- Joins two bearing eyes into a link that keeps a robot's gripper level. Each robot has two: 600 a year.
- The eyes' pins are 750 mm apart. Datum: each pin's axis.
- Each eye has a right-hand M20 thread that opens 70 mm from its pin and is usable to 40 mm. One has pitch 1.5, the other pitch 2. An 18 mm high lock nut goes against each eye.
- Fitters set the length by up to 2 mm each way, finely, with both eyes in place.
- A crash loads the link with 20 kN, in pull or push, and it must stay straight.
- It passes close beside an arm: no more than 28 mm in diameter.
- Light weight helps. Indoor use, wiped down now and then.

Push decides the section, because a 750 mm strut buckles before it crushes. S355 tube, 22 mm outside and 12 inside, buckles at π² × 205 000 × 10 480/750² = 38 kN, nearly twice the crash load. The bore saves weight where the metal does little.

The ends are turned and threaded M20. Under the coarser thread 129 mm² remains, which sees 155 MPa at 20 kN.

The body is 654 mm long, so each end enters its eye by 22 mm and keeps 8 mm of thread in hand beyond. The threads match the eyes, 1.5 at one end and 2 at the other. As both are right-hand, one turn screws the rod out of one eye and into the other, and the length changes by only 0.5 mm. Two flats, 19 mm across and 18 long, near one end take the spanner that turns it.

CAD program (CadQuery, mm):

```python
"""Levelling rod, with Z along it. Z = 0 is the rod's end, 48 mm from the axis of the nearer pin."""

import cadquery as cq

ARM_LENGTH = 750  # from pin to pin
ROD, ROD_BORE, ROD_THREAD, ROD_START, ROD_SHOULDER = 22, 12, 20, 48, 104
ROD_FLATS, ROD_FLATS_AT, ROD_FLATS_LENGTH = 19, 125, 18


def turned(*points):
    """A solid about Z through (diameter, z) points."""
    return (
        cq.Workplane("XZ")
        .polyline([(d / 2, z) for d, z in points])
        .close()
        .revolve(360, (0, 0), (0, 1))
    )


ROD_LENGTH, ROD_END = ARM_LENGTH - 2 * ROD_START, ROD_SHOULDER - ROD_START
ROD_OUTSIDE = [(ROD_THREAD - 2.4, 0), (ROD_THREAD, 1.2), (ROD_THREAD, ROD_END), (ROD - 2, ROD_END), (ROD, ROD_END + 1)]
# The thread and the foot of the shoulder's chamfer share a diameter, so that point is kept once.
ROD_OUTSIDE = list(dict.fromkeys(ROD_OUTSIDE))
FLATS_MIDDLE = ROD_LENGTH + ROD_START - ROD_FLATS_AT

rod = turned(
    (ROD_BORE, 0), *ROD_OUTSIDE, *[(d, ROD_LENGTH - z) for d, z in ROD_OUTSIDE[::-1]], (ROD_BORE, ROD_LENGTH)
)
flats = (
    cq.Workplane("XY", origin=(0, 0, FLATS_MIDDLE))
    .pushPoints([(side * (ROD_FLATS + ROD) / 2, 0) for side in (1, -1)])
    .box(ROD, ROD, ROD_FLATS_LENGTH)
)

result = rod.cut(flats)
```
